The chest shield is a formed ABS sheet, 2 mm thick and painted, and no screw may show in it. Design the piece that ties it to the torso frame.

Datum: the front face of the frame, on the robot's middle line, at the height of the lower holes. The frame is a 3 mm plate with 3.4 mm holes at x ±94, z 0 and at x ±112, z +106. M3 screws come through them from behind. At these four places the shield's inner face lies about 40 mm in front of the plate, and it curves away in both directions. The piece may be glued to the shield.

A person may push the chest squarely with 200 N, and all of it may land at one of the four places. The shield must come off and go back many times. Yearly need: 100.

Formed sheet has no bosses of its own, and four loose ones would each need a jig while their glue sets. One carrier holds all four at their spacing. Sintered PA12 can follow the shield's double curve without a tool.

The carrier is a U: a band 13 mm wide runs across at the lower holes and up each side to the upper ones. It is about 2.8 mm thick and lies 0.2 mm inside the sheet, or slightly more near its upper ends, which leaves room for adhesive along its whole length.

Four 8 mm bosses reach back to the frame. They are cored 4 mm right through, and the mouth takes a heat-set M3 insert, so the screws can be undone often. If one boss takes the whole 200 N, its 38 mm² carry about 5 MPa, which is little for nylon.

CAD program (FreeCAD, mm):

```python
"""Shield strap. Cored bosses reach from it to the frame; an insert sits in each mouth.
The brief's datum lies at (0, -43, 290) here; the robot looks along -y, and z points up."""

import math
import FreeCAD as App
import Part
from FreeCAD import Vector

WALL = 2


def centred(rows):
    return [(z, -half, half, front, back, n, 0) for z, half, front, back, n in rows]


TORSO_ROWS = centred([(103, 68, -62, 62, 2.6), (114, 93, -73, 74, 2.8), (134, 112, -82, 84, 3), (165, 121, -88, 91, 3.2), (260, 127, -98, 98, 3.2),
                      (356, 137, -104, 100, 3.2), (412, 150, -106, 100, 3.2), (440, 166, -104, 99, 3.3), (465, 180, -100, 96, 3.5),
                      (510, 171, -88, 87, 3.8), (553, 156, -64, 68, 3.4), (568, 133, -57, 62, 2.8), (583, 105, -52, 57, 2.4),
                      (601, 74, -46, 51, 2.2), (622, 50, -42, 45, 2), (641, 40, -40, 42, 2), (656, 38, -39, 40, 2)])
FRAME_Y = 40
FRAME_T = 3
SHIELD_BOSSES = [(94, 290), (112, 396)]
STRAP, STRAP_T, BOND = 13, 3, 0.2  # the sintered strap carries the shield's bosses, and is bonded into the shield


def spline(points, start, end):
    """A cubic curve through points at parameters 0, 1, 2..., with the given derivatives at its two ends."""
    shares, ways = [0], [start]
    for a, b in zip(points, points[2:]):
        shares.append(1 / (4 - shares[-1]))
        ways.append(((b - a) * 3 - ways[-1]) * shares[-1])
    ways.append(end)
    last = len(points) - 1
    for i in range(last - 1, 0, -1):
        ways[i] = ways[i] - ways[i + 1] * shares[i]
    inner = [points[i] * 2 - points[i + 1] + (ways[i] * 2 + ways[i + 1]) * (1 / 3) for i in range(1, last)]
    poles = [points[0], points[0] + start * (1 / 3), *inner, points[-1] - end * (1 / 3), points[-1]]
    curve = Part.BSplineCurve()
    curve.buildFromPolesMultsKnots(poles, [4] + [1] * (last - 1) + [4], [float(i) for i in range(last + 1)], False, 3)
    return curve


def section(x, y0, y1, z0, z1, n, mid, slope):
    """The outline across X at x: y0 to y1 wide at height mid, z0 to z1 high. n: 2 an ellipse, 3 full, 6 nearly square. Both halves lean in from mid by slope, the draft."""
    y, half, edges = (y0 + y1) / 2, (y1 - y0) / 2, []
    for high in (z1 - mid, z0 - mid):
        lean = min(slope * abs(high), 0.6 * half)
        turns = [k * math.pi / 400 for k in range(401)]
        rise = [abs(math.sin(t)) ** (2 / n) if 0 < k < 400 else 0 for k, t in enumerate(turns)]
        fine = [Vector(x, y + (half - lean * r) * math.copysign(abs(math.cos(t)) ** (2 / n), math.cos(t)), mid + high * r) for t, r in zip(turns, rise)]
        run = [0]
        for a, b in zip(fine, fine[1:]):
            run.append(run[-1] + (b - a).Length)
        points, i = [fine[0]], 0
        for k in range(1, 12):
            s = run[-1] * k / 12
            while run[i + 1] <= s:
                i += 1
            points.append(fine[i] + (fine[i + 1] - fine[i]) * ((s - run[i]) / (run[i + 1] - run[i])))
        points.append(fine[-1])
        start, end = [Vector(0, -lean, way * high).normalize() * (run[-1] / 12) for way in (1, -1)]
        edges.append(spline(points, start, end).toShape())
    return Part.Wire(edges)


def even(rows):
    """Rows at even steps, on curves that pass through the given ones and never overshoot them: a loft through uneven sections bulges."""
    steps = [math.hypot(b[0] - a[0], max(abs(v - u) for u, v in zip(a[1:5], b[1:5]))) for a, b in zip(rows, rows[1:])]
    rates = [[(v - u) / h for u, v in zip(a, b)] for a, b, h in zip(rows, rows[1:], steps)]
    slopes = [rates[0], *([2 * p * q / (p + q) if p * q > 0 else 0 for p, q in zip(a, b)] for a, b in zip(rates, rates[1:])), rates[-1]]
    out, count = [], min(max(round(sum(steps) / 15), 20), 40)
    for i in range(count):
        s, k = i * sum(steps) / (count - 1), 0
        while k < len(steps) - 1 and s > steps[k]:
            s, k = s - steps[k], k + 1
        t, h = s / steps[k], steps[k]
        out.append([(1 + 2 * t) * (1 - t) ** 2 * a + t * (1 - t) ** 2 * h * p + t * t * (3 - 2 * t) * b + t * t * (t - 1) * h * q
                    for a, b, p, q in zip(rows[k], rows[k + 1], slopes[k], slopes[k + 1])])
    return out


UPRIGHT = App.Placement(Vector(0, 0, 0), App.Rotation(Vector(1, 1, 1), -120))  # x to z, y to x, z to y


def skin(rows, wall, ends, draft):
    """The room inside a smooth skin through rows, whose two ends are shifted by ends (outward to leave them open)."""
    near = [(rows[max(k - 1, 0)], rows[min(k + 1, len(rows) - 1)]) for k in range(len(rows))]
    inset = [[wall * min(math.hypot(1, (b[i] - a[i]) / (b[0] - a[0])), 2.6) * (1 if i % 2 else -1) for i in range(1, 5)] for a, b in near]
    rows = [[r[0], *(v + d for v, d in zip(r[1:5], by)), *r[5:]] for r, by in zip(rows, inset)]
    rows[0][0] += ends[0]
    rows[-1][0] += ends[1]
    slope = math.tan(math.radians(draft))
    sections = [section(*r, slope).transformed(UPRIGHT.toMatrix()) for r in even(rows)]
    return Part.makeLoft(sections, True, False, False, 8)


BACK_Y = FRAME_Y + FRAME_T


def mirrored(points):
    return [(way * x, z) for x, z in points for way in (1, -1)]


SHELL_DRAFT = 2.5


def torso(wall):
    """The room inside a sheet of even thickness, whose corners are sharper than the skin's."""
    def shaped(z, _, side, front, back, n, mid):
        half, corner = (side + back) / 2, 2 ** (0.5 - 1 / n)
        return z, -side, side, front, back, 1 / (0.5 - math.log2((half * corner - wall) / (half - wall))), mid

    return skin([shaped(*row) for row in even(TORSO_ROWS)], wall, (0.2, 1), SHELL_DRAFT)


def band(a, b):
    """A round-ended bar from a to b (x, z), as wide as the strap."""
    a, b = Vector(a[0], -130, a[1]), Vector(b[0], -130, b[1])
    along = (b - a).normalize() * (STRAP / 2)
    side = along.cross(Vector(0, 1, 0))
    outline = Part.Wire([
        Part.LineSegment(a + side, b + side).toShape(),
        Part.Arc(b + side, b + along, b - side).toShape(),
        Part.LineSegment(b - side, a - side).toShape(),
        Part.Arc(a - side, a - along, a + side).toShape(),
    ])
    return Part.Face(outline).extrude(Vector(0, 130 - BACK_Y, 0))


def strap(bosses, across):
    """Runs from boss to boss on each side, and across from one of them, along the inside of the skin."""
    bands = [band(a, b) for a, b in [*zip(mirrored(bosses), mirrored(bosses[1:])), mirrored([across])]]
    return bands[0].multiFuse(bands[1:]).removeSplitter().cut(torso(WALL + STRAP_T))


def pins(d, points):
    return [Part.makeCylinder(d / 2, 130 - BACK_Y, Vector(x, -130, z), Vector(0, 1, 0)) for x, z in points]


bosses = SHIELD_BOSSES

carrier = strap(bosses, bosses[0])
carrier = carrier.multiFuse(pins(8, mirrored(bosses)))
for hole in pins(4, mirrored(bosses)):
    carrier = carrier.cut(hole)
carrier = carrier.common(torso(WALL + BOND))

result = carrier.removeSplitter()
Part.show(result)
```
